Background: the front wheel of a crawler track turns on a shaft that is held still in two sliding blocks. The wheel is filled with oil through this shaft. 200 shafts a year.

All positions are on both sides of the wheel's middle plane:
- Bronze bushes of 45 mm bore lie from 27.2 to 62.2 mm. Between them is the oil room.
- Fixed thrust rings of 40.2 mm bore need a shoulder at 62.5 mm.
- Seal holders of 39.90 mm bore are pressed on, oil-tight, from 88 to 96 mm.
- The blocks, bored 40 mm, reach from 96 to 131 mm. Nothing may stand out beyond them. A 6 mm upright pin locks each block, 104 mm out and 9 mm ahead of the axis.
- The filling hole takes an M10 × 1 plug with a head 3 mm high.
- The wheel presses back with up to 60 kN.

Each block takes 30 kN about 48 mm outside the shoulder. On the 40 mm end that makes 1.45 kNm, or 232 MPa. I choose 42CrMo4 for that, and because its journal can be induction-hardened against the bushes.

The journal is 44.85 mm across and 125 mm long, which puts its shoulders at 62.5 mm. The ends are 39.96 mm: a sliding fit in the blocks, and 0.06 mm tight in the seal holders. Grinding all of it in one holding keeps bushes and seals on one axis.

The shaft is 252 mm long. Its ends lie 5 mm inside the blocks' faces, so the plug's head is sheltered.

Oil goes in through a 9 mm hole along the axis and leaves by a 4 mm cross hole at 22 mm, just inside the bush. The pin holes pass beside the oil way with 1.5 mm of steel between, so they can't leak.

The part in FreeCAD (millimetres):

```python
"""Idler shaft. z runs along it from the wheel's middle plane and x points ahead, so the upright pins lie along y."""

import FreeCAD as App
import Part
from FreeCAD import Vector

LEFT, RIGHT = -1, 1
BOTH = (LEFT, RIGHT)
JOURNAL_D = 35
JOURNAL_PLAY = 0.15
JOURNAL_HALF = 62.5
STUB_D = 30
STUB_PLAY = 0.04
CROSS_PIN_D = 6
CROSS_PIN_U = 104
CROSS_PIN_X = 9
OIL_HOLE_U = 22
OIL_PLUG_D = 10
OIL_PLUG_TAP = 12
IDLER_GROW = 5  # added to the radii of the journal and the ends, whose diameters above are 10 smaller
IDLER_SHAFT_HALF = 126


def circles_at(part, radius, *heights):
    return [e for e in part.Edges if isinstance(e.Curve, Part.Circle) and abs(e.Curve.Radius - radius) < 0.05 and any(abs(e.Curve.Center.z - z) < 0.01 for z in heights)]


IDLER_PINS = (CROSS_PIN_X, CROSS_PIN_X)
grow = IDLER_GROW
half = IDLER_SHAFT_HALF
pins = IDLER_PINS

journal, stub = (JOURNAL_D - JOURNAL_PLAY) / 2 + grow, (STUB_D - STUB_PLAY) / 2 + grow
shaft = Part.makeCylinder(journal, 2 * JOURNAL_HALF, Vector(0, 0, -JOURNAL_HALF))
shaft = shaft.fuse(Part.makeCylinder(stub, 2 * half, Vector(0, 0, -half))).removeSplitter()
shaft = shaft.makeChamfer(1, circles_at(shaft, stub, -half, half))
shaft = shaft.makeChamfer(0.5, circles_at(shaft, journal, -JOURNAL_HALF, JOURNAL_HALF))

down = Vector(0, 0, -1)
holes = [
    Part.makeCylinder(OIL_PLUG_D / 2, OIL_PLUG_TAP, Vector(0, 0, half), down),
    Part.makeCylinder(9 / 2, half - OIL_HOLE_U + 3, Vector(0, 0, half), down),
    Part.makeCylinder(4 / 2, journal, Vector(journal, 0, OIL_HOLE_U), Vector(-1, 0, 0)),
]
for x, s in zip(pins, BOTH):
    holes.append(Part.makeCylinder(CROSS_PIN_D / 2, 2 * half, Vector(x, -half, s * CROSS_PIN_U), Vector(0, 1, 0)))
for hole in holes:
    shaft = shaft.cut(hole)

result = shaft.removeSplitter()
Part.show(result)
```
